Plastic end caps on a moving table creep under screw load. Design a sleeve that takes an M5 screw's full 1.2 kN and passes it straight to the table, which is 6063-T6 aluminium.

Zero is the table's face. The cap's hole is 7.1 mm at its narrowest. It opens at 25.2 mm into a round sink of 9.8 mm. On that ledge lies an O-ring, 7 mm inside and 1 mm thick, which must be squeezed by about a fifth so that it holds the cap on the table while the moulding's length varies. The M5 x 35 screw has an 8.5 mm head and needs about 8 mm of thread in the table.

Four go into each product, so plan for 12,000 a year. Surroundings: indoor air, some grease.

The sleeve is turned from 11SMnPb30 bar and parted off in one chucking, a quick job for 12,000 a year. Zinc plating keeps it from rusting.

Its body is 7 mm outside, to slide through the cap's hole, with a 5.3 mm bore for the screw. The smallest area is the foot, where a 0.2 mm chamfer leaves 12.1 mm². The screw's 1.2 kN makes 99 MPa there, which the aluminium table can bear.

A flange 9 mm across and 1 thick covers the O-ring and fits in the sink. Its underside stands at 26.0 mm, 0.8 above the ledge, so the 1 mm ring is squeezed by 20%. The ring, not the steel, presses on the plastic.

The whole sleeve is therefore 27 mm long. That leaves 8 mm of the 35 mm screw for the table's thread.

CAD program (CadQuery, mm):

```python
"""Cap sleeve. Along z from its foot on the table."""

import cadquery as cq

CAP_L = 33  # a cap on each end of the table
CAP_SINK = 7.8
CAP_LEDGE_Y = CAP_L - CAP_SINK
SLEEVE_D = 7
SLEEVE_BORE = 5.3
SLEEVE_EDGE = 0.2
SLEEVE_FLANGE_D, SLEEVE_FLANGE_T = 9, 1  # under the screw's head
CAP_RING_ROOM = 0.8  # an O-ring between flange and ledge takes up the moulding's scatter and keeps the cap on the table
SLEEVE_L = CAP_LEDGE_Y + CAP_RING_ROOM + SLEEVE_FLANGE_T

sleeve = (
    cq.Workplane("XY")
    .circle(SLEEVE_D / 2)
    .extrude(SLEEVE_L - SLEEVE_FLANGE_T)
    .faces(">Z")
    .workplane()
    .circle(SLEEVE_FLANGE_D / 2)
    .extrude(SLEEVE_FLANGE_T)
    .faces("<Z or >Z")
    .edges()
    .chamfer(SLEEVE_EDGE)
    .faces(">Z")
    .workplane()
    .hole(SLEEVE_BORE)
)

result = sleeve
```
